This bracket holds the planetary gearbox that turns the lifting crank of an under-rack robot. All sizes are from the crank's axis. The cast chassis offers two milled pads 54.5 mm below it, from 58 to 114 mm out on each side, with M10 threads at ±102 mm (two a side, 20 mm apart) and 8 mm dowels at ±70 mm, standing 10 mm up; between the pads the floor lies 71 mm below, and a moving frame comes down to 70 mm above. The gearbox has a 136 mm body, a 100 mm spigot 30 mm long and eight M8 threads, 18 mm deep, on a 120 mm circle, the first 22.5° above level; its output face, 49 mm from its mounting face, carries a crank sweeping to 88 mm radius. Two M12 proximity sensors watch the crank from 79 mm left and right, level with the axis. Expect about 6 kN across the output and 500 N m, 800 at peak; 300 a year.

The bracket must hold the gearbox square to the chassis and fit between its mounting face and the crank, 49 mm away. I mill it from 40 mm 6061-T6 plate. That houses the whole 30 mm spigot and leaves 9 mm, enough for the 8 mm heads of the M8 screws under the sweeping crank.

The outline is a plate with two toes. It hangs 68 mm below the axis between the pads, level with the gearbox's body, so metal surrounds the 100 mm bore on all sides. The toes are 23 mm thick. At the peak torque each pair of screws sees 800 / 0.204 = 3.9 kN, and the 6 kN across the output, taken as level and 54.5 mm above the pads, adds 6 × 54.5 / 204 = 1.6 kN; M10 carries these 5.5 kN easily. The dowel at +70 mm fixes the position in a blind hole reamed to 8.02 mm. The one at -70 mm only aims the bracket, so it enters a blind slot 8.02 mm wide and 10 mm long, along the line of the dowels. Two round holes would let bracket and chassis differ by only 0.02 mm over the 140 mm between them, and some brackets would jam; the slot allows 1 mm either way.

The sensors pass through 12.5 mm holes in the same plate, so they keep their place relative to the crank. The upper corners are cut off at 45°. Profile and bores take two set-ups, the toes are then drilled and one is slotted, and the surface stays bare.

The part in CadQuery (millimetres):

```python
"""Lift mount. The crank's axis is Z, with z = 0 in the middle of the plate, and Y points up.

PAD, SHAFT_Z and the second figure of MOUNT_TOE are heights above the ground that the robot drives on.
"""

from math import asin, cos, degrees, radians, sin
import cadquery as cq

CLEARANCE = {3: 3.4, 4: 4.5, 5: 5.5, 6: 6.6, 8: 9, 10: 11}  # ISO 273
LEAD = 0.4  # lead-in of bores and shaft ends, and the break of cut edges
DOWEL = 8
PAD = 45
STROKE, ARM, SHAFT_Z, SHAFT_X = 60, 75, 90, {1: 120, -1: -175}
DRIVE_LEAN = 25
ROD_L = 125
CRANK_R = STROKE / 2
LIFT_NOSE = 100
LIFT_PCD = 120
LIFT_BODY = 136
MOUNT_T = 40
MOUNT_HALF = 88
MOUNT_TOP = 66
MOUNT_BOLTS = 204
MOUNT_TOE = (114, 68)
MOUNT_DOWELS = 140
MOUNT_DRILLED = 14
SENSOR_D = 12
SENSOR_R = 79
LEVER_SWING = degrees(asin(STROKE / 2 / ARM))


def polar(r, angle, centre=(0, 0)):
    return centre[0] + r * cos(radians(angle)), centre[1] + r * sin(radians(angle))


DRIVE_ANGLE = 90 - LEVER_SWING - DRIVE_LEAN
DRIVE_PIN = polar(ARM, DRIVE_ANGLE, (SHAFT_X[1], SHAFT_Z))
CRANK_PIN = polar(ROD_L, -DRIVE_LEAN, DRIVE_PIN)
CRANK = polar(-CRANK_R, -DRIVE_LEAN, CRANK_PIN)

half, seat, toe = MOUNT_T / 2, PAD - CRANK[1], MOUNT_TOE[1] - CRANK[1]

# Right half of the outline about the crank's axis: x, y and corner radius
right = [
    (32, -LIFT_BODY / 2, 6),
    (46, seat, 9),
    (MOUNT_TOE[0], seat, 0),
    (MOUNT_TOE[0], toe, 0),
    (MOUNT_HALF - 6, toe, 9),
    (MOUNT_HALF, -10, 10),
    (MOUNT_HALF, 16, 10),
    (MOUNT_HALF + 16 - MOUNT_TOP, MOUNT_TOP, 10),
]
points = [(x, y) for x, y, r in right] + [(-x, y) for x, y, r in right[::-1]]
part = cq.Workplane("XY").polyline(points).close().extrude(half, both=True)
for x, y, r in right:
    if r:
        corners = cq.selectors.NearestToPointSelector((x, y, 0)) + cq.selectors.NearestToPointSelector((-x, y, 0))
        part = part.edges(corners).fillet(r)

# Bore for the gearbox's nose, with a lead-in at the mouth
part = part.faces(">Z").workplane(origin=(0, 0, 0)).hole(LIFT_NOSE)
part = part.edges(cq.selectors.NearestToPointSelector((0, 0, half))).chamfer(LEAD)

# Bolts and sensors around the bore
part = (
    part.faces(">Z").workplane(origin=(0, 0, 0))
    .polarArray(LIFT_PCD / 2, 22.5, 360, 8)
    .hole(CLEARANCE[8])
    .faces(">Z").workplane(origin=(0, 0, 0))
    .pushPoints([(SENSOR_R, 0), (-SENSOR_R, 0)])
    .hole(SENSOR_D + 0.5)
)

# Holes through the foot, drawn on the seat and looking up
foot = cq.Plane(origin=(0, seat, 0), xDir=(1, 0, 0), normal=(0, 1, 0))
bolts = cq.Workplane(foot).rarray(MOUNT_BOLTS, MOUNT_T / 2, 2, 2).circle(CLEARANCE[10] / 2).extrude(toe - seat)

x, r = MOUNT_DOWELS / 2, DOWEL / 2 + 0.01
dowel = (
    cq.Workplane("XY")
    .polyline([(x, seat), (x + r, seat), (x + r, seat + 11.6), (x, seat + MOUNT_DRILLED)])
    .close()
    .revolve(360, (x, 0, 0), (x, 1, 0))
)

# The second dowel only aims the bracket, so its hole is a slot, 10 long.
pin_slot = cq.Workplane(foot).center(-x, 0).slot2D(10, 2 * r).extrude(11.6)

result = part.cut(bolts).cut(dowel).cut(pin_slot)
```
